This tool cuts ISO 838 filing holes through up to 0.8 mm of stacked paper, in a die with a 5.60 mm hole whose cutting land is 2 mm deep. Measured up from the die's top face at the bottom of the stroke, its holder has a 5.555 mm socket, open at 21.5 mm and closed by a flat floor at 39.5 mm, with an M4 set screw, flat at the point, entering from the side at 33 mm. The holder rises 9.95 mm, and the tip must then be above the underside of a stripper plate 8 mm over the die; cutting takes 600 N, abuse 2 kN and stripping about 60 N of pull, and the edge must allow resharpening. Yearly need: 1,000.

Drill rod in O1 tool steel is already nearly to size. It is faced, grooved and hollowed, then hardened and ground to one plain 5.55 mm diameter, which leaves 0.05 mm in the die and slides into the socket.

The length is 40.7 mm, so the tip enters the die by 1.2 mm and rises to 8.75 mm, inside the stripper. The end face is hollowed to a 6.35 mm radius, 0.64 mm deep. Two horns enter first and the cut spreads inwards, and the top of the hollow still enters by 0.56 mm. That 0.56 mm is also the allowance for resharpening.

The upper end rests on the socket's floor, so the set screw sees only the stripping pull. Its point sits in a ring groove 0.5 mm deep, where a burr can't jam the punch. The 4.55 mm core there carries 2 kN at 123 MPa.

The model, in CadQuery:

```python
"""Punch, tip down.

z = 0 is at the tips of the horns, 1.2 mm below the die's top face at the bottom of the stroke.
ACCESS_Z, PLUNGER_Z and TABLE_TOP are heights above the underside of the tool's frame.
"""

from math import radians, sin, sqrt
import cadquery as cq

LEAD_IN = 0.5
GROOVE_DEPTH, GROOVE_L, GROOVE_R = 0.5, 3, 1  # the groove that takes a set screw's point
ACCESS_Z = 74.5
CRANK, SWING = 13, 45  # the lever's crank and its swing in degrees, half above level and half below; they set the holder's rise
LIFT_Z = -CRANK * sin(radians(SWING / 2))
STROKE = -2 * LIFT_Z
PLUNGER_Z = 53
SOCKET_L = 18
GRUB_Z = ACCESS_Z - round(STROKE) - PLUNGER_Z
HOLE_D, DIE_CLEARANCE = 5.6, 0.05  # ISO 838 filing hole, 6 +-0.5
TABLE_TOP = 31.5
ENTRY = 1.2
PUNCH_D, PUNCH_L = HOLE_D - DIE_CLEARANCE, PLUNGER_Z + SOCKET_L - TABLE_TOP + ENTRY
GROOVE_Z = PUNCH_L - SOCKET_L + GRUB_Z
HOLLOW_R = 6.35  # the tip is hollowed to two sharp horns
HOLLOW_Z = -sqrt(HOLLOW_R**2 - (PUNCH_D / 2) ** 2)


def groove(d):
    """The ring that is turned out of a rod of diameter d for a set screw."""
    return (
        cq.Workplane("XZ")
        .moveTo(d / 2 - GROOVE_DEPTH + GROOVE_R, 0)
        .slot2D(GROOVE_L + 2 * GROOVE_R, 2 * GROOVE_R, 90)
        .revolve(360, (0, 0, 0), (0, 1, 0))
    )


hollow = (
    cq.Workplane("YZ")
    .moveTo(0, HOLLOW_Z)
    .circle(HOLLOW_R)
    .extrude(PUNCH_D, both=True)
)

punch = (
    cq.Workplane("XY")
    .circle(PUNCH_D / 2)
    .extrude(PUNCH_L)
    .faces(">Z")
    .chamfer(LEAD_IN)
    .cut(groove(PUNCH_D).translate((0, 0, GROOVE_Z)))
    .cut(hollow)
)

result = punch
```
